Fifty of these sheets, bonded together, make the 25 mm stator stack of a small brushless motor. At 10,000 motors that is 500,000 sheets a year.

All sizes are from the rotor axis, in mm:

- The stack slides into a housing bore of 50.00.
- The rotor's magnet is 26 across, has eight poles and turns at 3,000 rpm, so the field alternates at 200 Hz. The air gap is to be 0.5.
- Twelve coils, one round each tooth, have 17 turns of 0.63 wire over 0.2 slot paper. A needle lays the wire from inside the bore.
- End insulators push a skirt into each slot, 4.5 wide, from 20.0 to 20.9 out.
- The stacking jig has four pins of 2 mm, a quarter turn apart, centred on the stack's rim and in line with teeth.

The motor gives 0.2 N m steadily and 0.35 N m at starts.

Half a million identical flat sheets call for a progressive die. M400-50A in 0.5 mm strip gives the 25 mm from fifty sheets and keeps eddy losses modest at 200 Hz.

The outline is 49.95 across and the bore 27, which leaves the 0.5 mm air gap. The die cuts both together in its last step, so they stay concentric.

The teeth are 3.6 wide with parallel sides. The ring behind the slots is at least as wide, so it isn't the first place to saturate. Each slot is about 36 mm² behind the tooth tips. It holds 34 wires of 0.31 mm², a fill near 30%, which leaves the needle its path. The slot mouth is 2 mm wide: open enough for needle and wire, with tooth tips left to hold the coil. Slot corners have 0.5 mm radii.

The four half-round notches for the jig lie behind teeth, where the steel is deepest.

CAD program (build123d, mm):

```python
"""Lamination."""

import math
from build123d import *

SLOTS = 12
LAMINATION_T = 0.5
STACK_NOTCHES, STACK_NOTCH_D = 4, 2  # for the pins of the stacking jig
STATOR_D, STATOR_BORE, TOOTH_W, SLOT_MOUTH, SHOE_R, TOOTH_R, SLOT_R, SLOT_CORNER = 49.95, 27, 3.6, 2, 14.3, 15, 21, 0.5


def polar(radius, degrees):
    return radius * math.cos(math.radians(degrees)), radius * math.sin(math.radians(degrees))


def slot_points():
    """One stator slot that lies along +x: (x, y) or (x, y, corner radius), from inside the bore round and back."""
    half = math.radians(180 / SLOTS)
    flank = lambda x: x * math.tan(half) - TOOTH_W / 2 / math.cos(half)
    upper = [(STATOR_BORE / 2 - 1, SLOT_MOUTH / 2), (SHOE_R, SLOT_MOUTH / 2), (TOOTH_R, flank(TOOTH_R), SLOT_CORNER), (SLOT_R, flank(SLOT_R), SLOT_CORNER)]
    return [(x, -y, *r) for x, y, *r in upper] + upper[::-1]


def slotted_disc(d, bore):
    with BuildSketch() as slot:
        Polygon(*[p[:2] for p in slot_points()], align=None)
        fillet([v for v in slot.vertices() if v.X > SHOE_R + 0.1], SLOT_CORNER)
    with BuildSketch() as disc:
        Circle(d / 2)
        Circle(bore / 2, mode=Mode.SUBTRACT)
        with PolarLocations(0, SLOTS):
            add(slot.sketch, mode=Mode.SUBTRACT)
    return disc.sketch


def stack_notches():
    return [polar(STATOR_D / 2, (k + 0.5) * 360 / STACK_NOTCHES) for k in range(STACK_NOTCHES)]


with BuildPart() as lamination:
    with BuildSketch():
        add(slotted_disc(STATOR_D, STATOR_BORE))
        with Locations(*stack_notches()):
            Circle(STACK_NOTCH_D / 2, mode=Mode.SUBTRACT)
    extrude(amount=LAMINATION_T)

result = lamination.part
```
